- Closes the gap between a suction nozzle's steel rim and the floor, once along its front and once along its back.
- The rim's edges lean 10°, so that whatever hangs from them runs forward as it goes down.
- Each edge has six M6 threads at a pitch of 110. The row lies 88 above the floor at the back and 110 in front. A flat bar 20 wide clamps along it.
- Side walls stand 652 apart.
- Wanted gaps to the floor: 5 to 10 at the back, 25 to 35 in front, where silt comes in.
- It meets stones and steps while the robot drives both ways, in silty water.
- 80 pieces a year.

What closes this gap gets run over, so it must fold and come back. Natural rubber does that and stands up to wet grit. A flat strip cut from 8 mm sheet needs no mould, and a worn one is replaced with six screws.

The strip is 651 long, half a millimetre clear of each side wall, and 92 high. Its screw holes, 6.6 wide, lie 10 below the top edge, in the middle of the clamp bar, so 82 hangs below them. On the 10° lean that drops 81 mm. At the back it ends 6 to 7 above the floor, and in front about 30. The slope of the rim makes the difference, so one strip serves both places.

The corners are rounded by 3.

The model, in build123d:

```python
"""Nozzle skirt. A flat strip, hung from the rim's edge; origin on its row of screws. The rear one skims the floor, the front one leaves 30 open for the silt, and both fold over what they meet."""

from build123d import *

CLEAR = {3: 3.4, 4: 4.5, 5: 5.5, 6: 6.6, 8: 9, 10: 11, 12: 13.5, 16: 17.5}
NOZZLE_Y = 334
SKIRT_T = 8
SKIRT_H = 92
CLAMP_W = 20
SKIRT_SCREWS = (110, 6)
SKIRT_Y = NOZZLE_Y - SKIRT_T - 0.5


def in_row(pitch, count, x=0, y=0):
    return [Pos(x + (k - (count - 1) / 2) * pitch, y) for k in range(count)]


with BuildPart() as skirt:
    with BuildSketch():
        with Locations((0, (CLAMP_W - SKIRT_H) / 2)):
            RectangleRounded(2 * SKIRT_Y, SKIRT_H, 3)
        with Locations(*in_row(*SKIRT_SCREWS)):
            Circle(CLEAR[6] / 2, mode=Mode.SUBTRACT)
    extrude(amount=SKIRT_T)

result = skirt.part
```
